The battery of a spraying drone plugs into a socket on one of its legs. Design what holds the socket there.
- Leg: round tube, 18 mm outside, not to be drilled. It is free from 320 to 443 mm above the skid's axis.
- Socket: an oval body 31 x 15 mm and 31 mm long, with two solder cups at the back for 4 AWG leads. It must face forward, square to the leg, with its long side along it.
- Tank and battery lie inboard of the leg; the outboard side is free.
- The plug is pushed in and pulled out by hand before and after each flight, with about 60 N.
- The holder must come off the leg when that is replaced.
- Rain, spray and sun. 2,000 a year.

The leg can't be drilled, so the holder grips it with a slit collar 24 mm high, pinched by an M3 screw 16 mm behind the leg's axis. Loosened, it slides off the tube.

The socket's pocket sits 20 mm outboard. The block round it is 40 mm high and fits the free part of the leg. The pocket is open to the front. At the back a 3 mm lip with an opening of 28 x 12 mm stops the socket when the plug is pushed in and lets the leads out. Against pulling, the socket is potted in, and a hole in the underside takes a threaded insert for a set screw. The pocket narrows toward the lip by 0.6° a side, so without play there a socket 0.1 mm too large would stick 5 mm short of the lip. At the lip it therefore measures 31.3 x 15.3 mm, 0.3 mm more than the socket.

Glass-filled nylon suits the thin collar and the side walls of about 2.7 mm. It is moulded along the leg, with one slide for the pocket.

The plug's pull tries to turn the collar with 60 N x 20 mm = 1.2 N m. Only friction resists that, so the grip is to be tested.

The part in CadQuery (millimetres):

```python
"""Socket holder. The origin lies on the leg's axis, 421 mm up the leg from the skid's axis; z runs up the leg, x outboard and y to the rear."""

import math
import cadquery as cq

DRAFT, ROUND_DRAFT = 0.6, 1.5  # degrees, on flats and bores, and on short round bosses
M3_CLEAR = 3.4
LEG_SEAT = 18.1
FITTING_D = 23.5
RUNG_H = 18
RUNG_COLLAR = 24
SLIT = 2
HOLDER_X = 20
HOLDER_W = 21
HOLDER_H = 40
HOLDER_Y = (-23, 8)
HOLDER_PINCH = 16
HOLDER_LUG = 11
INLET_W = 15
INLET_H = 31
INLET_PLAY = 0.3  # of the socket in its pocket, at the lip


def lean(depth, angle=DRAFT):
    return depth * math.tan(math.radians(angle))


def collar_bore(length):
    """The leg's way through a collar that is parted at its middle."""
    seat, half = LEG_SEAT / 2, length / 2
    mouth = seat + lean(half)
    return (
        cq.Workplane("YZ")
        .polyline([(0, -half), (mouth + 0.4, -half), (mouth, 0.6 - half), (seat - 0.05, 0), (mouth, half - 0.6), (mouth + 0.4, half), (0, half)])
        .close()
        .revolve(360, (0, 0, 0), (0, 1, 0))
    )


def slit(height, length):
    half = SLIT / 2 + lean(height)
    return (
        cq.Workplane("XZ")
        .polyline([(SLIT / 2, 0), (half, height), (-half, height), (-SLIT / 2, 0), (-half, -height), (half, -height)])
        .close()
        .extrude(-length)
    )


def socket_holder_moulding():
    front, back = HOLDER_Y
    mouth = cq.Workplane("XZ", origin=(HOLDER_X, back - 3, 0))
    collar = cq.Workplane("XY").circle(FITTING_D / 2).extrude(RUNG_COLLAR / 2, both=True, taper=ROUND_DRAFT)
    lug = (
        cq.Workplane("XY", origin=(0, (HOLDER_PINCH + 5) / 2, 0))
        .rect(HOLDER_LUG, HOLDER_PINCH + 5)
        .extrude(RUNG_H / 2, both=True, taper=DRAFT)
    )
    block = (
        cq.Workplane("XY", origin=(HOLDER_X, (front + back) / 2, 0))
        .placeSketch(cq.Sketch().rect(HOLDER_W, back - front).vertices().fillet(1.5))
        .extrude(HOLDER_H / 2, both=True, taper=DRAFT)
    )
    corners = mouth.rarray(HOLDER_W, HOLDER_H, 2, 2).polygon(4, 5 * math.sqrt(2)).extrude(40, both=True)
    pocket = mouth.slot2D(INLET_H + INLET_PLAY, INLET_W + INLET_PLAY, 90).extrude(back - front, taper=-DRAFT)
    window = mouth.slot2D(INLET_H - 3, INLET_W - 3, 90).extrude(-3)
    return (
        collar.union(lug)
        .union(block)
        .cut(corners)
        .cut(collar_bore(RUNG_COLLAR))
        .cut(slit(RUNG_COLLAR / 2, HOLDER_PINCH + 6))
        .cut(pocket)
        .cut(window)
    )


pinch_hole = cq.Workplane("YZ").center(HOLDER_PINCH, 0).circle(M3_CLEAR / 2).extrude(HOLDER_LUG / 2, both=True)
insert_hole = cq.Workplane("XY").center(HOLDER_X, 0).circle(4 / 2).extrude(-HOLDER_H)  # insert for the socket's set screw

result = socket_holder_moulding().cut(pinch_hole).cut(insert_hole)
```
